- The beam on top of a jack's tower. It takes 500 kN from a central screw's nut to two legs.
- Datum: tower axis; z up from the legs' tops.
- Legs: 40 mm thick, centred on y = ±130, tops from x = −130 to 130. Each has M10 threads at x = ±66 and 8 mm dowels, 8 mm proud, at x = ±106.
- Nut: body 70.05 mm across and 44 mm long, pressed in, under a 92 mm collar that rests on this part. The screw's 66 mm end plate reaches 100 mm below the collar's seat.
- Two carrying grips: 22 mm bars, 219.8 mm long, along y at x = ±114, z = 40, with M12 threads in their ends. Fingers need 25 mm behind them.
- Room: between the legs, 56 mm down. It must pass between locks 264 mm apart in x, and stay within y = ±150.
- Outdoors. 200 a year.

Each leg carries 250 kN, and the collar's half ring acts about 26 mm from the axis, so the middle bends under 250 kN × 104 mm = 26 kN m. That is just where the 70 mm bore leaves 74 mm of a 144 mm width. At 60 mm of height the stress would be 586 MPa. A belly 30 mm deeper brings it to 260 MPa nominal. I expect up to about 450 MPa at the bore's edge, still to be tested.

The belly slopes away at 22 degrees and ends 12 mm short of the legs. The plan is 260 mm wide over the legs and 144 mm between them, which leaves 31 mm for fingers behind the grips.

Quenched and tempered 42CrMo4 is flame cut and milled from both sides. Four countersunk M10 holes keep the top clear, and slip-fit dowel holes locate the legs. The grips' screw heads sink into 15 mm counterbores. The bore is plain, so a worn thread can be replaced with its nut.

The model, in build123d:

```python
"""End block cap."""

from math import radians, tan
from typing import NamedTuple
from build123d import *

BLOCK_HALF = 150  # half the length along y, over the two legs
PLATE_T = 40
PLATE_Y = BLOCK_HALF - PLATE_T / 2
POST_OUT = 130
LEG_SCREW_X, LEG_DOWEL_X = 66, 106
CAP_H, CAP_WAIST, CAP_R = 60, 72, 11
BELLY_H, BELLY_FLAT, BELLY_ANGLE = 30, 24, 22  # between the legs, a belly carries the bending past the nut's bore
BELLY_END = BELLY_FLAT + BELLY_H / tan(radians(BELLY_ANGLE))
GRIP_X = 114
GRIP_Z = 40
GRIP_BORE_D, GRIP_BORE_DEPTH = 26, 15
NUT_D = 70
CLEARANCE = {6: 6.6, 8: 9, 10: 11, 12: 13.5, 16: 17.5}
HEAD_BORE = {6: 11, 8: 15, 10: 18}
SUNK_HEAD = 2.24  # diameters
DOWEL_SLIP = 8.05
PZ = (0, 0, 1)
NZ = (0, 0, -1)
SIDES = (1, -1)
STANDING = (Align.CENTER, Align.CENTER, Align.MIN)


class Bore(NamedTuple):
    kind: str  # drill, gallery (ends in the drill's point), flat (flat-bottomed), ream, tap or sink
    at: tuple
    along: tuple
    d: float
    depth: float
    through: bool = False
    pitch: float = 0


def drilled(at, along, d, depth, through=False):
    return [Bore("drill", at, along, d, depth, through)]


def reamed(at, along, d, depth, through=False):
    return [Bore("ream", at, along, d, depth, through)]


def spot_faced(at, along, d, depth):
    return [Bore("flat", at, along, d, depth)]


def counterbored(at, along, m, thickness, depth, d=None):
    return drilled(at, along, CLEARANCE[m], thickness, True) + spot_faced(at, along, d or HEAD_BORE[m], depth)


def sunk(at, along, d):
    return [Bore("sink", at, along, d, d / 2)]


def countersunk(at, along, m, thickness):
    return drilled(at, along, CLEARANCE[m], thickness, True) + sunk(at, along, SUNK_HEAD * m)


def facing(at, out):
    return Location(Plane(at, z_dir=out))


def cut_holes(holes):
    for hole in holes:
        with Locations(facing(hole.at, hole.along)):
            if hole.kind == "sink":
                Cone(hole.d / 2, 0, hole.depth, align=STANDING, mode=Mode.SUBTRACT)
            else:
                Cylinder(hole.d / 2, hole.depth, align=STANDING, mode=Mode.SUBTRACT)
            if hole.kind == "gallery":
                with Locations((0, 0, hole.depth)):
                    Cone(hole.d / 2, 0, hole.d / 2 / tan(radians(70)), align=STANDING, mode=Mode.SUBTRACT)


def rounded_outline(corners, plane=Plane.XY):
    """A sketch through corners (u, v) or (u, v, radius)."""
    with BuildSketch(plane) as sketch:
        with BuildLine():
            Polyline(*[c[:2] for c in corners], close=True)
        make_face()
        for u, v, r in (c for c in corners if len(c) == 3):
            fillet(sketch.vertices().sort_by_distance((u, v))[0], r)
    return sketch.sketch


def both_halves(half):
    """The corners of a symmetric outline from those of its right half."""
    return [*half, *[(-c[0], *c[1:]) for c in reversed(half)]]


def end_cap_outline():
    """Wide over its two legs, and narrow between them."""
    inner = BLOCK_HALF - PLATE_T
    return rounded_outline(both_halves([(POST_OUT, -BLOCK_HALF), (POST_OUT, -inner), (CAP_WAIST, -inner, CAP_R), (CAP_WAIST, inner, CAP_R), (POST_OUT, inner), (POST_OUT, BLOCK_HALF)]))


LEG_SCREWS = [(s * LEG_SCREW_X, t * PLATE_Y) for s in SIDES for t in SIDES]
LEG_SCREW_HOLES = [h for x, y in LEG_SCREWS for h in countersunk((x, y, CAP_H), NZ, 10, CAP_H)]


def end_cap_holes():
    holes = []
    for s in SIDES:
        for t in SIDES:
            holes += counterbored((s * GRIP_X, t * BLOCK_HALF, GRIP_Z), (0, -t, 0), 12, PLATE_T, GRIP_BORE_DEPTH, GRIP_BORE_D)
            holes += reamed((s * LEG_DOWEL_X, t * PLATE_Y, 0), PZ, DOWEL_SLIP, 10)
    return holes


with BuildPart() as cap:
    extrude(end_cap_outline(), CAP_H)
    extrude(rounded_outline(both_halves([(BELLY_FLAT, -BELLY_H), (BELLY_END, 0)]), Plane.YZ), CAP_WAIST, both=True)
    Hole(NUT_D / 2)
    cut_holes(end_cap_holes() + LEG_SCREW_HOLES)

result = cap.part
```
